The tail of a servo motor closes the stator housing and carries brake, bearing, encoder and connector. Datum: the housing's rear face and the motor's axis, distances rearward, places (x, y) as seen from the rear with y up.

- Housing: a cross, 90 mm over its crowned ends, with 60 mm wide arms; 80 mm bore, open 20 mm deep, to be sealed; four M4 × 30 screws at (24.5, 38) and its quarter turns.
- Brake, 15 N m: 66 mm across, back face at 13, spigot 31.96 × 2 mm, three M4 on a 52 mm circle.
- Bearing 12 × 32 × 10 from 16 to 26, free to slide, with a 1.5 mm spring behind it.
- Encoder board: 54 mm, at 34.5, three M3 on a 45 mm circle.
- Connector: 26 mm square, seat 49 above the axis, centre at 26 and x = −16, four M2.5 on a 19.8 mm square, 16 mm wire passage.
- Power socket (M3) at (32, 7) and earth lug (M4) at (−30, −3), both at 25.
- Three 1.8 mm phase leads pass the brake; three plugs pass this part.
- Cover at 43, four M3.
- 3,000 a year.

So many seats at different heights call for a casting: A380, die-cast, with a side core for the connector's wire passage.

Brake and bearing must run true to each other. One 32 mm bore, from 13 to 27.5 mm, takes both the brake's spigot and the bearing. It is turned together with the 79.96 mm spigot and the brake's face. The bore leaves 1.5 mm behind the bearing for its spring.

The front hollow is 74 mm wide at its mouth. Round the 66 mm brake it leaves about 3.7 mm for the 1.8 mm leads. Two windows in the 4 mm wall, 20 × 9 and 13 × 7.5 mm at their wide ends, let leads and plugs through to the tail.

Posts and bosses rise from that wall to the encoder, socket and earth lug. The long screws' heads are sunk to 18 mm, so 30 mm screws reach 12 mm into the housing. A 61 mm wide pad on top is milled flat for the connector.

CAD program (CadQuery, mm):

```python
"""Rear shield."""

import cadquery as cq
from math import cos, radians, sin, sqrt, tan


def polar(radius, angle):
    return radius * cos(radians(angle)), radius * sin(radians(angle))


def circle_of(diameter, count, start=0):
    return [polar(diameter / 2, start + 360 * k / count) for k in range(count)]


def pinwheel(x, y):
    return [(x, y), (-y, x), (-x, -y), (y, -x)]


PITCH = {2.5: 0.45, 3: 0.5, 4: 0.7, 5: 0.8, 6: 1, 8: 1.25}
TAP_DRILL = {2.5: 2.05, 3: 2.5, 4: 3.3, 5: 4.2, 6: 5, 8: 6.8}
CLEARANCE = {2.5: 2.9, 3: 3.4, 4: 4.5, 5: 5.5, 6: 6.6, 8: 9}
EDGE, LEAD_IN = 0.5, 1  # chamfers
SLIP = 0.04
DRAFT = 1
CORE_DRAFT = 2
SAVER_DRAFT = 3
STOCK = 0.5
CAST_R = 0.8
GLAND_W = 2.65
GLAND_DEPTH = 1.6
PILOT_D, PILOT_L = 80, 6  # the spigot in the housing's bore: nominal diameter, length
WIDTH = 88
CROWN = 45
CROWN_R = 240
ARM = 31
ARM_R = 2
REAR_SHIELD_L = 43
PAD_W, PAD_TOP, PAD_Z, PAD_L = 60, 49, 13, 26
TAIL_SCREWS = pinwheel(-17, 39)
TAIL_THREAD_L = 6
SHIELD_BORE = 74
TAIL_WALL = 3.3
TAIL_BOSS_WALL = 1.6
ARM_SAVER = ((27, 33.3), (27, 41.6), (4, 43))
ARM_SAVER_R = 1.5
TIES = pinwheel(24.5, 38)
TIE_SEAT_D = 7.5
REAR_TIE_SEAT = 18
REAR_BEARING, REAR_HUB_D, REAR_HUB_TOP, REAR_LIP_D, REAR_WALL_T, TAIL_ROOM_D = (12, 32, 10), 40, 30, 24, 4, 75
WAVE_SPRING = (31.5, 26, 0.4, 1.5)  # outside, inside, strip, fitted height
REAR_BEARING_Z = PAD_Z + 3
BRAKE_D = 66
BRAKE_SCREWS = circle_of(52, 3, 90)
ENCODER_Z = 34.5
ENCODER_POSTS = circle_of(45, 3, 30)
POST_D = 7
POST_THREAD_L = 7.5
EARTH_BOSS, POWER_BOSS, BOSS_TOP_D, BOSS_TOP_Z = (-30, -3), (32, 7), 9, 25
POWER_WINDOW, SIGNAL_WINDOW = (31.5, 293, 20, 9), (32.5, 150, 13, 7.5)  # radius, angle, length, width; each passes its plugs
PLUG_X, PLUG_Z = -16, PAD_Z + PAD_L / 2
SOCKET_M = 2.5
SOCKET_SCREWS = pinwheel(9.9, 9.9)
WIRE_WAY_D = 16
WIRE_WAY_L = 15
SOCKET_THREAD_L = 5
CENTRE = ((0, 0),)


def boss(diameter, z0, z1, at=CENTRE, plane="XY"):
    return cq.Workplane(plane).workplane(offset=z0).pushPoints(at).circle(diameter / 2).extrude(z1 - z0)


def groove(root, outside, z0, width):
    """A groove turned into an outside diameter."""
    return cq.Workplane(origin=(0, 0, z0)).circle((outside + 1) / 2).circle(root / 2).extrude(width)


def gland(diameter, middle):
    return groove(diameter - 2 * GLAND_DEPTH, diameter, middle - GLAND_W / 2, GLAND_W)


def drill_depth(size, thread):
    return thread + 3 * PITCH[size]


def tapped(size, thread, z, at, plane="XY"):
    """Blind tapped holes that start at height z and run down."""
    drill = boss(TAP_DRILL[size], z, z - drill_depth(size, thread), at, plane)
    return boss(size, z, z - thread, at, plane).union(drill)


def rims(part, *circles):
    """The round edges about the z axis with these diameters and heights."""
    return part.edges().filter(
        lambda e: e.geomType() == "CIRCLE"
        and any(
            abs(2 * e.radius() - d) < 0.001 and (e.arcCenter() - cq.Vector(0, 0, z)).Length < 0.001
            for d, z in circles
        )
    )


def drafted(sketch, z0, z1, angle=DRAFT, end_r=0):
    """The sketch at z0, narrowing toward z1, where its edge is rounded by end_r."""
    body = cq.Workplane(origin=(0, 0, z0)).placeSketch(sketch).extrude(z1 - z0, taper=angle)
    if end_r:
        body = body.faces(">Z" if z1 > z0 else "<Z").edges().fillet(end_r)
    return body


def cone(diameter, z0, z1, at=CENTRE, angle=CORE_DRAFT, root_r=0, end_r=0):
    """A cast boss or core of this diameter at z0, narrowing toward z1, with a fillet at its root or end."""
    root, end = diameter / 2, diameter / 2 - abs(z1 - z0) * tan(radians(angle))
    foot = [(root + 2 * root_r, z0 - root_r / 4)] if root_r else []
    side = [*foot, (root, z0), (end, z1), (0, z1)]
    body = (
        cq.Workplane("XZ")
        .polyline([*side, (0, side[0][1])])
        .close()
        .revolve(360, (0, 0, 0), (0, 1, 0))
    )
    for z, radius in ((z0, root_r), (z1, end_r)):
        if radius:
            body = body.edges(cq.selectors.NearestToPointSelector((0, 0, z))).fillet(radius)
    return cq.Workplane().pushPoints(at).eachpoint(lambda loc: body.val().moved(loc))


def face_off(part, z):
    """Machines away all that stands above z."""
    return part.cut(cq.Workplane(origin=(0, 0, z)).rect(2 * WIDTH, 2 * WIDTH).extrude(WIDTH))


def rounded_corners(face, radius):
    """The face with every sharp corner rounded, inside and outside."""
    outline = face.outerWire()
    for step in (-radius, 2 * radius, -radius):
        outline = cq.Face.makeFromWires(outline.offset2D(step)[0]).clean().outerWire()
    return cq.Sketch().face(outline)


def motor_section(arm=ARM, crown=CROWN, radius=ARM_R):
    """A cross with crowned ends; its notches let a key reach the screws of the motor's front flange."""
    tip = crown - CROWN_R + sqrt(CROWN_R**2 - arm**2)
    section = cq.Workplane().moveTo(tip, -arm)
    for middle, end, notch, onward in zip(*(pinwheel(*p) for p in ((crown, 0), (tip, arm), (arm, arm), (arm, tip)))):
        section = section.threePointArc(middle, end).lineTo(*notch).lineTo(*onward)
    return cq.Sketch().face(section.close().val()).vertices().fillet(radius).reset()


def arm_savers(z0, z1):
    outline = cq.Sketch().polygon([*ARM_SAVER, ARM_SAVER[0]]).vertices().fillet(ARM_SAVER_R).reset()
    saver = drafted(outline, z0, z1, CORE_DRAFT, EDGE)
    savers = saver.union(saver.mirror("YZ"))
    for turn in (180, 90):
        savers = savers.union(savers.rotate((0, 0, 0), (0, 0, 1), turn))
    return savers


def wire_window(radius, angle, length, width):
    slot = cq.Workplane().pushPoints([polar(radius, angle)]).slot2D(length, width, angle + 90)
    return cq.Sketch().face(slot.val())


def pad_plane():
    """The connector's seat on the rear shield; its x is the shield's, its z points out of the pad."""
    return cq.Plane((PLUG_X, PAD_TOP, PLUG_Z), (1, 0, 0), (0, 1, 0))


def tail_room():
    """The hollow round the encoder, between the bosses of the tie and cover screws."""
    room = motor_section(ARM - TAIL_WALL, CROWN - TAIL_WALL)
    for diameter, places in ((TIE_SEAT_D, TIES), (3, TAIL_SCREWS)):
        room = room.push(places).circle(diameter / 2 + TAIL_BOSS_WALL, mode="s").reset()
    return rounded_corners(max(room, key=lambda face: face.Area()), 2 * CAST_R)


def wire_way_core():
    """The side core under the connector, about the pad."""
    pin = cone(WIRE_WAY_D - STOCK, LEAD_IN, -WIRE_WAY_L / 3, angle=SAVER_DRAFT, end_r=CAST_R)
    return cq.Workplane(obj=pin.val().moved(cq.Location(pad_plane())))


def rear_shield_casting():
    parting, wall_top, grow = PAD_Z - STOCK, PAD_Z + REAR_WALL_T, PAD_Z * tan(radians(DRAFT))
    body = motor_section(ARM + grow, CROWN + grow)
    pad_h = PAD_TOP - TAIL_ROOM_D / 2
    pad = (
        cq.Sketch()
        .push([(0, PAD_TOP + STOCK - pad_h / 2)])
        .rect(PAD_W + 2 * STOCK, pad_h)
        .reset()
        .vertices()
        .fillet(2 * CAST_R)
        .reset()
    )
    shield = (
        drafted(body, parting, -STOCK)
        .union(drafted(body, parting, REAR_SHIELD_L + STOCK))
        .union(drafted(pad, parting, PAD_Z + PAD_L, DRAFT / 2))
        .union(cone(PILOT_D + 3 * STOCK, -STOCK, -PILOT_L))
        .cut(cone(SHIELD_BORE, -PILOT_L, parting, angle=DRAFT, end_r=CAST_R))
        .cut(arm_savers(-STOCK, parting))
        .cut(drafted(tail_room(), REAR_SHIELD_L + STOCK, wall_top, DRAFT, EDGE))
        .cut(cone(TIE_SEAT_D - STOCK, REAR_SHIELD_L + STOCK, REAR_TIE_SEAT + STOCK, TIES, DRAFT))
        .cut(wire_way_core())
        .union(cone(REAR_HUB_D, wall_top, REAR_HUB_TOP, root_r=CAST_R))
        .union(cone(POST_D + 1, wall_top, ENCODER_Z + STOCK, ENCODER_POSTS))
        .union(cone(BOSS_TOP_D, wall_top, BOSS_TOP_Z + STOCK, [EARTH_BOSS, POWER_BOSS], root_r=CAST_R))
        .cut(cone(REAR_BEARING[1] - STOCK, parting, REAR_BEARING_Z + REAR_BEARING[2] + WAVE_SPRING[3] - STOCK))
        .cut(cone(REAR_LIP_D, PAD_Z, REAR_HUB_TOP))
    )
    for window in (POWER_WINDOW, SIGNAL_WINDOW):
        shield = shield.cut(drafted(wire_window(*window), wall_top + CAST_R, parting, CORE_DRAFT))
    return shield


seat_d, seat_end = REAR_BEARING[1], REAR_BEARING_Z + REAR_BEARING[2] + WAVE_SPRING[3]
shield = (
    face_off(rear_shield_casting(), REAR_SHIELD_L)
    .cut(groove(PILOT_D - SLIP, 2 * WIDTH, -PILOT_L, PILOT_L))
    .cut(gland(PILOT_D, -PILOT_L / 2))
    .cut(boss(BRAKE_D + 2, 0, PAD_Z))
    .cut(boss(seat_d, PAD_Z, seat_end))
)
shield = rims(shield, (PILOT_D - SLIP, -PILOT_L), (seat_d, PAD_Z)).chamfer(EDGE)
shield = (
    shield.cut(boss(POST_D + 2, ENCODER_Z, REAR_SHIELD_L, ENCODER_POSTS))
    .cut(boss(BOSS_TOP_D, BOSS_TOP_Z, REAR_SHIELD_L, [EARTH_BOSS, POWER_BOSS]))
    .cut(tapped(3, POST_THREAD_L, ENCODER_Z, ENCODER_POSTS))
    .cut(tapped(3, TAIL_THREAD_L, REAR_SHIELD_L, TAIL_SCREWS))
    .cut(tapped(3, POST_THREAD_L, BOSS_TOP_Z, [POWER_BOSS]))
    .cut(boss(4, PAD_Z, BOSS_TOP_Z, [EARTH_BOSS]))
    .cut(boss(CLEARANCE[4], PAD_Z, PAD_Z + REAR_WALL_T, BRAKE_SCREWS))
    .cut(boss(CLEARANCE[4], 0, REAR_SHIELD_L, TIES))
    .cut(boss(TIE_SEAT_D, REAR_TIE_SEAT, REAR_SHIELD_L, TIES))
    .cut(
        cq.Workplane(origin=(0, PAD_TOP, 0))
        .box(2 * PAD_W, PAD_TOP, REAR_SHIELD_L, centered=(True, False, False))
    )
    .cut(boss(WIRE_WAY_D, -WIRE_WAY_L, 0, plane=pad_plane()))
    .cut(tapped(SOCKET_M, SOCKET_THREAD_L, 0, SOCKET_SCREWS, pad_plane()))
)

result = shield
```
